Nitrogen enters the vacuum pump through this port. The customer's line ends in a KF10 flange: rim 30 × 3 mm with a back at 15°, recess 12.2 × 2.5 mm. Your part joins it to the pump's base.

Datum is the flat on the base, with the port's axis as centre. The flat is 38 mm wide. It has a hole of 8 mm, an O-ring groove from 14 to 19.4 mm diameter, and four M3 threads, 8 mm deep, at radius 15, at 45° and every 90° from there. Ordinary cap screws, 12 mm long with 3 mm heads, must go in and out with the part in place.

The joint must hold high vacuum. When the nitrogen is off, chlorine can get this far. Hoses may be knocked, so no thin tube please. 600 a year.

Flange, tube and foot are one piece, turned from 40 mm bar of stainless 304. A welded stub would add a seam to leak-test, and the bar is hardly larger than the foot.

The foot is 38 mm across, the full width of the flat. It covers the O-ring groove and leaves 2.3 mm of metal outside the four 3.4 mm holes. It is 6 mm thick, so a 12 mm screw grips 6 mm of thread, twice its diameter.

The KF rim has the same radius as the screw circle and covers half of each screw head from the front. The screws therefore have to enter sideways, behind the rim. A screw with its head is 15 mm long. The stub is 28 mm long, which leaves 19 mm between foot and rim at the screws' radius, enough to slip one in and drop it into its hole.

The tube has a 10 mm bore and a 2 mm wall against knocks.

The part in CadQuery (millimetres):

```python
"""Purge stub."""

from math import radians, tan
import cadquery as cq

CLEAR = {3: 3.4, 4: 4.5, 5: 5.5, 6: 6.6, 8: 9, 10: 11}
EDGE = 0.5
bolt_m, bolt_r, bolt_n, bolt_start = 3, 15, 4, 45
rim, recess, tube, bore, length, foot, foot_t = 30, 12.2, 14, 10, 28, 38, 6  # ISO 2861 KF10
KF_RIM = 3
KF_RECESS = 2.5
KF_SLOPE = tan(radians(15))

back = length - KF_RIM - KF_SLOPE * (rim - tube) / 2
piece = (
    cq.Workplane("XZ")
    .polyline([
        (bore / 2, 0),
        (foot / 2 - EDGE, 0), (foot / 2, EDGE),
        (foot / 2, foot_t - EDGE), (foot / 2 - EDGE, foot_t),
        (tube / 2, foot_t), (tube / 2, back),
        (rim / 2, length - KF_RIM), (rim / 2, length), (recess / 2, length),
        (recess / 2, length - KF_RECESS), (bore / 2, length - KF_RECESS),
    ])
    .close()
    .revolve(360, (0, 0, 0), (0, 1, 0))
)
holes = (
    cq.Workplane("XY")
    .polarArray(bolt_r, bolt_start, 360, bolt_n)
    .circle(CLEAR[bolt_m] / 2)
    .extrude(foot_t)
)

result = piece.cut(holes)
```
